A delivery robot's door slides upright on two rails, one at each side of the tower. This part joins the door to both. Datum: floor under the robot's middle; x right, y rear, z up, mm, door shut.

- Carriages: faces at x = ±177, M3 threads 20 x 20 about y = 138, z = 570
- Door: threaded seats at y = 217, x = ±100, z = 570 and 315; the plastic may shrink
- Tower corners: R82 about (±123, 160); the door's corners, round the yoke, have the same centres and are R62 inside; arms pass slots 7.5 wide at x = ±179.5
- Belt clamp inside the right arm: M3 at y = 101.5, z = 562 and 578
- Rubber stops meet the right arm's edges at z = 543 shut and, after 288 of travel, at z = 885
- Inductive sensors facing x = -174 at y = 138 must find metal from z = 528 to 612
- Loads: belt 91 N, on the right only; a knee, 100 N inward, level with the door's lower seats
- 2,000 a year

With the belt on one side only, the yoke must carry its pull across without racking. It is one 5 mm steel strap, 54 high, rolled round both corners. Against a jam in the middle, 91 N x 177 mm = 16 N m gives about 8 MPa at the strap's central window, which saves weight; the shear adds up to 27 MPa in the 12 mm strips above and below it.

The height of 54 also sets where the stops meet the arm. The left arm ends in a plate 84 high, the sensors' target.

Two uprights hang down to the door's lower screws. A knee puts 50 N on each, 228 mm below the strap: 11.4 N m, or 76 MPa at the 36 mm root. They taper to 16 mm, as the moment does.

Countersunk holes centre the arms on the carriages. The door's holes are 4.2 mm for M3, so the plastic can shrink. Holes are drilled after rolling, which would shift them. Zinc plating finishes it.

The model, in OpenSCAD:

```openscad
// Lower yoke.

$fn = 192;
eps = 0.01;

WALL = 3;
CORNER_X = 123;  // centres of the four corners in plan
CORNER_Y = 160;
LOWER_DOOR_R = 65;
CLEAR_3 = 3.4;  // ISO 273 medium
FRAME_X = 164;
CARRIAGE_H = 13;
CARRIAGE_HOLES = 20;
LOWER_RAIL_Y = 138;
LOWER_ARM_Z = 570;
ARM_H = 54;
YOKE_T = 5;
YOKE_WINDOW = [140, 30];
YOKE_ROOM = 5;
VANE_L = 34;
VANE_H = 84;
UPRIGHT_X = 100;  // two uprights on each yoke hold its door's far end
UPRIGHT_ROOT = 36;
UPRIGHT_TIP = 16;
UPRIGHT_Z = 315;
CARRIAGE_SINK = 6.8;  // countersunk screws centre a yoke on its carriages
LOWER_ARM_X = FRAME_X + CARRIAGE_H;  // inner face
DOOR_FLOAT = 4.2;
BELT_Y = 100;
PULLEY_TEETH = 30;
BELT_PITCH = 2;
PULLEY_R = PULLEY_TEETH * BELT_PITCH / (2 * PI);
CLAMP_SCREWS = 16;
CLAMP_SCREW_OFFSET = -8;
SIDES = [1, -1];  // right, left

CLAMP_Y = BELT_Y + PULLEY_R;  // on the belt's rear run

x = LOWER_ARM_X;
y = LOWER_RAIL_Y;
z = LOWER_ARM_Z;
radius = x - CORNER_X;
back = CORNER_Y + LOWER_DOOR_R - WALL - YOKE_ROOM - YOKE_T;  // inner face of the strap
left_end = y - VANE_L / 2;
right_end = min(left_end, CLAMP_Y + CLAMP_SCREW_OFFSET - 7);  // the driven side reaches the belt clamp
root = z - ARM_H / 2;
tip = UPRIGHT_Z - UPRIGHT_TIP / 2;

// Stands children upright at y, looking along way * y; their own y is the height.
module facing(y, way, x = 0, z = 0) {
    translate([x, y, z]) rotate([90, 0, way > 0 ? 180 : 0]) children();
}

// Stands children upright at x, looking along way * x; their own y is the height.
module sideways(x, way, y = 0, z = 0) {
    translate([x, y, z]) rotate([90, 0, way * 90]) children();
}

module oblong(width, height, radius) {
    offset(r = radius) square([width - 2 * radius, height - 2 * radius], center = true);
}

// Plan of the strap's inner or outer face, grown by t from the inner one.
module strap_plan(t, start) {
    hull() {
        for (side = SIDES)
            translate([side * CORNER_X, back - radius]) circle(radius + t);
        translate([-x - t, start]) square([2 * (x + t), 1]);
    }
}

module strap() {
    translate([0, 0, root]) linear_extrude(ARM_H) difference() {
        strap_plan(YOKE_T, 0);
        strap_plan(0, -1);
        translate([x - 10, -1]) square([20, right_end + 1]);
        translate([-x - 10, -1]) square([20, left_end + 1]);
    }
}

// Tapers to a rounded tip; the root runs on into the strap.
module upright_shape() {
    lap = 10;
    tip_w = UPRIGHT_TIP / 2;
    top_w = UPRIGHT_ROOT / 2 + lap * (UPRIGHT_ROOT - UPRIGHT_TIP) / 2 / (root - tip);
    offset(r = 6) offset(delta = -6)
        polygon([[-tip_w, tip], [tip_w, tip], [top_w, root + lap], [-top_w, root + lap]]);
}

// A hole through the yoke, down from its seat.
module screw_hole(diameter) {
    translate([0, 0, -YOKE_T - eps]) cylinder(d = diameter, h = YOKE_T + 2 * eps);
}

module countersink() {
    translate([0, 0, -CARRIAGE_SINK / 2])
        cylinder(r1 = 0, r2 = CARRIAGE_SINK / 2 + eps, h = CARRIAGE_SINK / 2 + eps);
}

difference() {
    union() {
        strap();
        sideways(-x, -1, y, z) linear_extrude(YOKE_T) oblong(VANE_L, VANE_H, 3);
        for (side = SIDES)
            facing(back, 1, side * UPRIGHT_X) linear_extrude(YOKE_T) upright_shape();
    }

    facing(back - eps, 1, 0, z)
        linear_extrude(YOKE_T + 2 * eps) oblong(YOKE_WINDOW[0], YOKE_WINDOW[1], 10);

    // carriage screws
    for (side = SIDES, i = [-1, 1], j = [-1, 1])
        sideways(side * (x + YOKE_T), side, y + i * CARRIAGE_HOLES / 2, z + j * CARRIAGE_HOLES / 2) {
            countersink();
            screw_hole(CLEAR_3);
        }

    // belt clamp screws
    for (dz = [-1, 1])
        sideways(x + YOKE_T, 1, CLAMP_Y + CLAMP_SCREW_OFFSET, z + dz * CLAMP_SCREWS / 2)
            screw_hole(CLEAR_3);

    // door screws: on the strap, and at the tips of the uprights
    for (side = SIDES, row = [LOWER_ARM_Z, UPRIGHT_Z])
        facing(back, -1, side * UPRIGHT_X, row) screw_hole(DOOR_FLOAT);
}
```
